Between a robot's roll motor and its tool shaft, two belts meet on a spindle. This part carries the spindle's bearings and its brake, and is shifted to tension the second belt.

From the spindle's axis and the frame's rib tops (z = 0), x towards the tool shaft:

- Frame: M4 threads at x = -22 and 0, y = ±43. The ribs begin at y = ±38.
- Two bearings 26 mm across and 8 mm wide, from z = -9 up. A pulley's flange turns below z = -11.8, and its hub, 14.5 mm across, runs up to the lower bearing.
- Brake: 46 mm across, face at z = 10, three M3 screws on a 40 mm circle.
- Another belt passes on both sides, y = ±24 to ±28, z = -11 to -2.
- A circuit board above stands on M3 posts at x = ±17, y = ±26.
- Two posts of the arm's cover, 9 mm across, stand at x = 20, y = ±39, from z = 0 up.
- Belt pulls at peak: 257 N towards +x at z = -20.5, 112 N towards -x at z = -34.5.
- Tensioning travel of about 5 mm. 800 a year.

The passing belt shapes this part. It has to bridge the belt, yet hold the bearings between its two runs. A plate 6 mm thick therefore spans the ribs 2 mm above the belt, and a 35 mm boss hangs down between the runs with about 6.5 mm to spare on each side.

Hanging the bearings low brings them near the pulleys and shortens the spindle's overhang. They rest on a 1.5 mm lip with a 22 mm hole, under a circlip. The lip ends 1.3 mm above the pulley's flange.

A 50 mm boss on top has a pilot 46 mm across and 1.5 mm deep for the brake. Bearing bore and pilot are cut from the same side, so brake and spindle share an axis.

Four slots give 5 mm of travel along x. The piece is milled from 6061, which is light to carry on a moving arm and quick to cut.

CAD program (CadQuery, mm):

```python
"""Idler housing. Holds the spindle's two bearings and centres the roll brake over them; it slides to tighten the roll belt"""

import math
import cadquery as cq

ARM_LENGTH = 275
STOCK = 1.5  # left on castings where they are machined
LEAD_IN = 0.5
PITCH = {3: 0.5, 4: 0.7, 5: 0.8, 6: 1, 8: 1.25, 10: 1.5, 25: 1.5}
CLEAR = {3: 3.4, 4: 4.5, 5: 5.5, 6: 6.6}
HTD5 = dict(pitch=5)
ROLL_NUT_TEETH = 44
PINION_TEETH = 17
ROLL_BELT_TEETH = 66
UPPER_Z = 254
RIB_Y = 43
MOTOR_PLATE = (42, 97)
PLATE_SPAN = 22
SLOT_TRAVEL = 5
IDLER_RIBS_X = 178
BRAKE_D = 46
BRAKE_PCD = 40
BRAKE_PILOT = 1.5
BEARING_D, BEARING_W, BEARING_Z, IDLER_BOSS_D, IDLER_LIP, IDLER_TOP_Z, BRIDGE_T = 26, 8, 245, 35, (22, 1.5), 264, 6  # 6000-2RS
BRAKE_BOSS_D = 50
BRIDGE_PAD = (52, 62)
CIRCLIP_GROOVE = (27.2, 1.3)
BOARD_HOLES = [(i * 26, j * 17) for i in (-1, 1) for j in (-1, 1)]
UP = (True, True, False)


def turned(points):
    """A body of revolution about Z from its half section (radius, z)."""
    return cq.Workplane("XZ").polyline(points).close().revolve(360, (0, 0), (0, 1))


def bore(d, depth, above=STOCK + 1):
    """A bore with its lead-in, sunk from z = 0."""
    r = d / 2
    return turned([(0, -depth), (r, -depth), (r, -LEAD_IN), (r + LEAD_IN, 0), (r + LEAD_IN, above), (0, above)])


def tapped(m, depth):
    """A blind thread sunk from z = 0, drilled three pitches deeper."""
    core, end = (m - PITCH[m]) / 2, -depth - 3 * PITCH[m]
    return turned([(0, end), (core, end), (core, -depth), (m / 2, -depth), (m / 2, 0), (0, 0)])


def pair(middle):
    return [(middle + i * PLATE_SPAN / 2, j * RIB_Y) for i in (-1, 1) for j in (-1, 1)]


def pitch_r(teeth, form):
    return teeth * form["pitch"] / (2 * math.pi)


class Belt:
    """A toothed belt from a pulley at the origin to one on +X."""

    def __init__(self, form, first, second, teeth):
        self.r1, self.r2 = pitch_r(first, form), pitch_r(second, form)
        self.length = teeth * form["pitch"]
        self.span = self.length / 3
        for _ in range(20):
            self.slant = math.asin((self.r1 - self.r2) / self.span)
            self.span = (self.length - self.r1 * (math.pi + 2 * self.slant) - self.r2 * (math.pi - 2 * self.slant)) / (2 * math.cos(self.slant))


ROLL_BELT = Belt(HTD5, PINION_TEETH, ROLL_NUT_TEETH, ROLL_BELT_TEETH)  # pulls 257 N at the roll's peak torque, and is allowed 268
IDLER_X = ARM_LENGTH - ROLL_BELT.span
BRAKE_THREAD = 6
BRIDGE_X = IDLER_RIBS_X - round(IDLER_X)
BRIDGE_SLOTS = pair(BRIDGE_X)
BRIDGE_POSTS = [(y, x) for x, y in BOARD_HOLES]
IDLER_FLOOR, IDLER_TOP = BEARING_Z - UPPER_Z, IDLER_TOP_Z - UPPER_Z


def bridge():
    plate = cq.Workplane().box(*MOTOR_PLATE, BRIDGE_T, centered=UP).edges("|Z").fillet(3).translate((BRIDGE_X, 0, 0))
    pad = cq.Workplane().box(*BRIDGE_PAD, BRIDGE_T, centered=UP).edges("|Z").fillet(4)
    body = plate.union(pad)
    x, y = BRIDGE_X + MOTOR_PLATE[0] / 2, BRIDGE_PAD[1] / 2
    return (
        body.edges("|Z")
        .filter(lambda e: abs(e.Center().x - x) < 0.1 and abs(abs(e.Center().y) - y) < 0.1)
        .fillet(11)
    )


housing = (
    bridge()
    .union(cq.Workplane().circle(BRAKE_BOSS_D / 2).extrude(IDLER_TOP + BRAKE_PILOT))
    .union(
        cq.Workplane(origin=(0, 0, IDLER_FLOOR - IDLER_LIP[1]))
        .circle(IDLER_BOSS_D / 2)
        .extrude(IDLER_TOP - IDLER_FLOOR)
    )
    .cut(
        cq.Workplane(origin=(0, 0, IDLER_FLOOR - IDLER_LIP[1]))
        .circle(IDLER_LIP[0] / 2)
        .extrude(IDLER_LIP[1])
    )
    .cut(bore(BRAKE_D, BRAKE_PILOT).translate((0, 0, IDLER_TOP + BRAKE_PILOT)))
    .cut(bore(BEARING_D, IDLER_TOP - IDLER_FLOOR).translate((0, 0, IDLER_TOP)))
)

brake_bolt = tapped(3, BRAKE_THREAD).translate((BRAKE_PCD / 2, 0, IDLER_TOP))
for angle in (90, 210, 330):
    housing = housing.cut(brake_bolt.rotate((0, 0, 0), (0, 0, 1), angle))

result = (
    housing
    .cut(
        cq.Workplane(origin=(0, 0, IDLER_FLOOR + 2 * BEARING_W))
        .circle(CIRCLIP_GROOVE[0] / 2)
        .extrude(CIRCLIP_GROOVE[1])
    )
    .cut(cq.Workplane().pushPoints(BRIDGE_SLOTS).slot2D(SLOT_TRAVEL + CLEAR[4], CLEAR[4]).extrude(BRIDGE_T))
    .cut(cq.Workplane().pushPoints(BRIDGE_POSTS).circle(1.5).extrude(BRIDGE_T))
)
```
